Please design the lift-out container that collects finished ice in a countertop ice maker. It stands above the water tank on four narrow ledges. Heights are from the ledge tops, depths from the tank's rear wall at that level.

The tank is 195 wide and 96 deep there, widening slightly upward, with its front corners cut off by about 35 each way. The ledges are 16 and 50 from the rear wall and reach 12 in from the sides. Water stands up to 4 below them. Ice arrives from behind over a ramp edge about 165 wide and 62 high, pushed by a blade 158 wide, in wet pieces of 24 x 31 mm. The closed lid leaves 140 of height.

It should hold at least 500 g of loose ice, let meltwater fall back into the tank and lift out with two hands. Everything touches food. Yearly need: 200,000.

500 g of loose bullets at about 0.4 kg/L needs 1.25 L. Following the tank's outline with a few millimetres to spare, and 107 mm high, the basket holds about 1.5 L to the rim. Level with the dip in its rear wall, though, it holds only 0.8 L, or about 320 g. The other 180 g must heap some 30 mm above the dip on average and slope down to it at almost 40°, about as steep as loose pieces lie. So 500 g is not assured: samples filled by the machine must show that it stays in while the basket is lifted out. Otherwise the ramp and all above it must go about 32 mm higher, the basket's dip and rim with them, and the machine grows as much taller. Lowering the floor instead would lower the water too, and cost the tank about 0.55 L of its 1.3 L.

It is injection moulded in polypropylene, which is food safe and, as a copolymer, tough when cold, with 2 mm walls and 1° of draft. The rear wall dips to 59 mm above the ledges, 3 below the ramp's edge, so ice slides in over it. The dip is 156 wide at the top and about 139 at the bottom, so the outermost pieces have to shift inward; samples must show that they do. The space behind the wall is about 5 mm, too narrow for a 24 mm piece to fall through.

Twelve floor slots, 50 x 5, and three upright slots in each side drain the melt and are far narrower than the ice. A 2 mm rim stiffens the top. Two ears rise 17 above it, with finger holes of 32 x 10, and stay under the lid. Two slides form the side openings.

CAD program (FreeCAD, mm):

```python
"""Basket. The ledge tops are at z = 136 and the tank's rear wall, at that level, at y = -33.6; the front is toward -y."""

import math

import FreeCAD as App
import Part
from FreeCAD import Vector

THIN = 2
SIDES = (-1, 1)
HALF_WIDTH = 112.5
LEDGE_Z = 136
BASKET, BASKET_Z, BASKET_DIP = ((94.5, -37, 5), (94.5, -94.5, 8), (62, -127.5, 8)), 243, (156, 195)
BASKET_EAR, BASKET_EAR_Y = (48, 18), -68
SIDE_SLOTS, FLOOR_SLOTS = (-52, -68, -84), [(s * 38, -51 - 12 * k) for k in range(6) for s in SIDES]


def outline(corners, z, inset=0):
    """A symmetric plan outline with round corners."""
    right = [(Vector(x, y, z), radius) for x, y, radius in reversed(corners)]
    left = [(Vector(-x, y, z), radius) for x, y, radius in corners]
    points = right + left
    arcs = []
    for i, (corner, radius) in enumerate(points):
        before = (corner - points[i - 1][0]).normalize().cross(Vector(0, 0, 1))
        after = (points[(i + 1) % len(points)][0] - corner).normalize().cross(Vector(0, 0, 1))
        outward = (before + after).normalize()
        centre = corner - outward * (radius / outward.dot(before))
        arcs.append([centre + normal * (radius - inset) for normal in (before, outward, after)])
    edges = []
    for i, arc in enumerate(arcs):
        edges.append(Part.LineSegment(arcs[i - 1][2], arc[0]).toShape())
        edges.append(Part.Arc(*arc).toShape())
    return Part.Wire(edges)


def basket_form(inset):
    height = BASKET_Z + BASKET_EAR[1] - LEDGE_Z
    bottom = LEDGE_Z + inset
    narrowing = height * math.tan(math.radians(1))
    form = Part.makeLoft(
        [outline(BASKET, bottom, inset + narrowing), outline(BASKET, bottom + height, inset)],
        True,
        True,
    )
    return form.makeFillet(2.5 - inset / 2, [e for e in form.Edges if e.BoundBox.ZMax < bottom + 1])


def slot(centre, length, diameter, along, depth):
    """A slot with round ends, of the given overall length, extruded by the vector depth."""
    end = along * ((length - diameter) / 2)
    tip = along * (length / 2)
    side = depth.cross(along).normalize() * (diameter / 2)
    wire = Part.Wire([
        Part.LineSegment(centre - end - side, centre + end - side).toShape(),
        Part.Arc(centre + end - side, centre + tip, centre + end + side).toShape(),
        Part.LineSegment(centre + end + side, centre - end + side).toShape(),
        Part.Arc(centre - end + side, centre - tip, centre - end - side).toShape(),
    ])
    return Part.Face(wire).extrude(depth)


slope = 1 / math.tan(math.radians(80))

# all above the rim but the two ears
ear_height = BASKET_EAR[1] - 1
ear_top = BASKET_Z + ear_height
half = BASKET_EAR[0] / 2
half_top = half - ear_height * slope
ears = Part.Face(Part.makePolygon([
    Vector(-HALF_WIDTH, BASKET_EAR_Y - half, BASKET_Z),
    Vector(-HALF_WIDTH, BASKET_EAR_Y + half, BASKET_Z),
    Vector(-HALF_WIDTH, BASKET_EAR_Y + half_top, ear_top),
    Vector(-HALF_WIDTH, BASKET_EAR_Y - half_top, ear_top),
    Vector(-HALF_WIDTH, BASKET_EAR_Y - half, BASKET_Z),
])).extrude(Vector(2 * HALF_WIDTH, 0, 0))
ears = ears.makeFillet(
    6, [e for e in ears.Edges if e.BoundBox.ZMin > ear_top - 1 and e.BoundBox.XLength > HALF_WIDTH]
)
above_rim = Part.makeBox(300, 300, 30, Vector(-150, -150, BASKET_Z)).cut(ears)

rim = Part.Face(outline(BASKET, BASKET_Z, -2)).extrude(Vector(0, 0, -THIN))

# the ice comes in over this dip
dip_height = BASKET_Z + 1 - BASKET_DIP[1]
dip_y = BASKET[0][1] + 5
half = BASKET_DIP[0] / 2
half_bottom = half - dip_height * slope
dip = Part.Face(Part.makePolygon([
    Vector(-half_bottom, dip_y, BASKET_DIP[1]),
    Vector(half_bottom, dip_y, BASKET_DIP[1]),
    Vector(half, dip_y, BASKET_Z + 1),
    Vector(-half, dip_y, BASKET_Z + 1),
    Vector(-half_bottom, dip_y, BASKET_DIP[1]),
])).extrude(Vector(0, -12, 0))
dip = dip.makeFillet(
    8, [e for e in dip.Edges if e.BoundBox.ZMax < BASKET_DIP[1] + 1 and e.BoundBox.YLength > 1]
)

across = Vector(2 * HALF_WIDTH, 0, 0)
basket_windows = [
    slot(
        Vector(-HALF_WIDTH, y, (LEDGE_Z + BASKET_Z) / 2),
        BASKET_Z - LEDGE_Z - 24,
        8,
        Vector(0, 0, 1),
        across,
    )
    for y in SIDE_SLOTS
]
basket_windows.append(
    slot(
        Vector(-HALF_WIDTH, BASKET_EAR_Y, BASKET_Z + 7.5),
        BASKET_EAR[0] - 16,
        10,
        Vector(0, 1, 0),
        across,
    )
)

floor_slots = [
    slot(Vector(x, y, LEDGE_Z), 50, 5, Vector(1, 0, 0), Vector(0, 0, THIN))
    for x, y in FLOOR_SLOTS
]

result = basket_form(0).cut(above_rim).fuse(rim).removeSplitter()
result = result.cut(basket_form(THIN)).cut(dip)
result = result.cut(basket_windows).cut(floor_slots)
Part.show(result)
```
